Design one of the two identical blades of a small drone rotor that turns anticlockwise, seen from above. The blade swings freely on a screw shoulder 2.7 mm in diameter and 2.2 mm long, under a 5.2 mm head. This pivot lies 4.4 mm from the rotor's axis, opposite the other blade's, and its seat stands 3 mm above an 18 mm motor bell. On a freshly charged cell, at 4.2 V, the motor reaches 15,100 rpm unloaded, and the pair must lift 0.9 N at full power. The next rotor's axis is 137 mm away and has the same sweep, so no tip may pass 65 mm from its own axis. Users are beginners, so expect touches on furniture and fingers. With four in each drone, 400,000 are needed a year.

Nylon, PA6, bends and recovers when a tip touches something, and a mould repeats the twist from blade to blade, which keeps the rotor in balance.

The tip ends 53 mm from the pivot, 57.4 mm from the axis, which leaves 22 mm between neighbouring discs. Air meets the outer blade faster, so the pitch falls from 22° near the root to 13.5° at the tip. The chord is widest, 18.9 mm (17.7 seen from above), at 20 mm from the pivot and narrows to a rounded tip. Thickness runs from 1.5 mm at the root to 0.8, with edges of 0.4 mm.

The eye is 6.6 mm across and 2.0 high, so the 2.2 mm shoulder leaves it 0.2 mm of end play, and its 2.9 mm hole turns freely. Spin then pulls the blade straight. At the unloaded speed, 0.6 g at 31 mm pulls 0.0006 × 0.031 × 1581² = 46 N, about 7 MPa at the neck beside the eye.

CAD program (build123d, mm):

```python
"""Anticlockwise blade."""

import functools
from math import radians, tan
from types import SimpleNamespace as Sizes
from build123d import *

EYE_D, EYE_H = 6.6, 2.0
BLADE_SCREW = Sizes(head=5.2, head_h=1.5, shoulder=2.7, shoulder_l=EYE_H + 0.2, thread=2, thread_l=3.2, cross=(2.4, 0.6, 0.9))
BLADE_ROWS = [  # distance from the pivot, leading and trailing edge, pitch angle, thickness
    (2, 2.3, -2.3, 4, 1.5), (5, 3.6, -3.9, 14, 1.3), (9, 5.8, -6.0, 21, 1.1), (14, 7.9, -7.9, 22, 1.0), (20, 8.8, -8.9, 20.5, 0.95),
    (27, 8.5, -8.9, 18.5, 0.9), (34, 7.7, -8.2, 17, 0.9), (41, 6.7, -7.1, 15.5, 0.85), (47, 5.5, -5.7, 14.5, 0.8), (53.5, 3.8, -3.9, 13.5, 0.8)]
BLADE_L = 53
BLADE_TIP_R = 4.5
BLADE_EDGE = 0.4
BLADE_CAMBER = 0.04


def slope(angle):
    return tan(radians(angle))


def peg(x, y, z0, z1, d, draft=0.0, at=Plane.XY):
    """A round of diameter d at z0, narrowing toward z1."""
    foot, high = Plane(at.from_local_coords((x, y, z0)), x_dir=at.x_dir, z_dir=at.z_dir * (z1 - z0)), abs(z1 - z0)
    return Solid.make_cone(d / 2, d / 2 - high * slope(draft), high, foot) if draft else Solid.make_cylinder(d / 2, high, foot)


def blade_section(x, lead, trail, pitch, thick):
    """The upper and lower side of a cambered section, from the trailing to the leading edge."""
    chord, parts = lead - trail, (0, 0.2, 0.45, 0.7, 0.88, 1)
    fullness = (0, 0.6, 0.95, 1, 0.7, 0)
    middle = [(trail + chord * f, EYE_H / 2 + (trail + chord * f) * slope(pitch) + BLADE_CAMBER * chord * (4 * f * (1 - f) - 0.6)) for f in parts]
    return [[Vector(x, y, z + s * (BLADE_EDGE + (thick - BLADE_EDGE) * t) / 2) for (y, z), t in zip(middle, fullness)] for s in (1, -1)]


@functools.cache
def make_blade_anticlockwise():
    sections = []
    for row in BLADE_ROWS:
        top, bottom = blade_section(*row)
        sections.append(Wire([Edge.make_spline(top), Edge.make_line(top[-1], bottom[-1]), Edge.make_spline(bottom[::-1]), Edge.make_line(bottom[0], top[0])]))
    with BuildPart() as blade:
        add(Solid.make_loft(sections))
        with BuildSketch(Plane.XY.offset(-5)):  # the round tip
            with Locations((BLADE_L, 0)):
                Rectangle(2 * BLADE_TIP_R, 20)
            with Locations((BLADE_L - BLADE_TIP_R - 2, 0)):
                Ellipse(BLADE_TIP_R + 2, BLADE_TIP_R + 1.3, mode=Mode.SUBTRACT)
        extrude(amount=10, mode=Mode.SUBTRACT)
        Cylinder(EYE_D / 2, EYE_H, align=(Align.CENTER, Align.CENTER, Align.MIN))
        add(peg(0, 0, -1, EYE_H + 1, BLADE_SCREW.shoulder + 0.2), mode=Mode.SUBTRACT)
    return blade.part


result = make_blade_anticlockwise()
```
